- A small shelf that carries a heat sink, about 15 g with its regulator and spacer, beside a robot's controller board.
- It rests on an upright plate 16 mm wide and 2.5 mm thick, whose middle tab, 8 mm wide, rises 2.5 mm. Datum: mid-plane of that plate.
- The sink's spacer stands on an M3 stud 8.25 mm behind the datum. The joint clamps with 250 N on 7 mm washers, with a nut below.
- The controller board's edge is 13.25 mm behind the datum, at about the shelf's own height.
- Five a year, used indoors.

Weight hardly counts: 0.15 N, 7 mm out from the upright's face, is 1 N mm. The clamped screw sets the load. 250 N on the ring between a 7 mm washer and a 3.4 mm hole is 8.5 MPa, acceptable for acrylic. The shelf is therefore cut by laser from the 2.5 mm sheet that matches the tab's height, so tab and shelf end flush.

It is as wide as the upright, 16 mm, and 14 mm long. Its front edge is flush with the upright's front face, and its rear edge stops 0.5 mm before the controller board. That leaves 2.8 mm of material behind the hole.

A notch 8.3 mm wide and 2.5 mm deep, open at the front, drops over the tab. It locates the shelf sideways and stops it from moving forward, while the upright's two shoulders carry it and take the cement.

The part in build123d (millimetres):

```python
"""Sink ledge."""

from build123d import *

SHEET = 2.5
TAB, TAB_PLAY = 8, 0.3  # tabs locate every cemented plate
M3_CLEAR = 3.4
BRACKET_AT = (-28, -46.25)
BRACKET_W = 16
LEDGE_L = 14
SINK_AT = (-28, -38)
width = BRACKET_W
length = LEDGE_L
hole_y = SINK_AT[1] - BRACKET_AT[1]
hole_d = M3_CLEAR
bracket_t = SHEET

with BuildPart() as shelf:
    with BuildSketch():
        with Locations((0, -bracket_t / 2)):
            Rectangle(width, length, align=(Align.CENTER, Align.MIN))
        Rectangle(TAB + TAB_PLAY, bracket_t, mode=Mode.SUBTRACT)
        with Locations((0, hole_y)):
            Circle(hole_d / 2, mode=Mode.SUBTRACT)
    extrude(amount=SHEET)

result = shelf.part
```
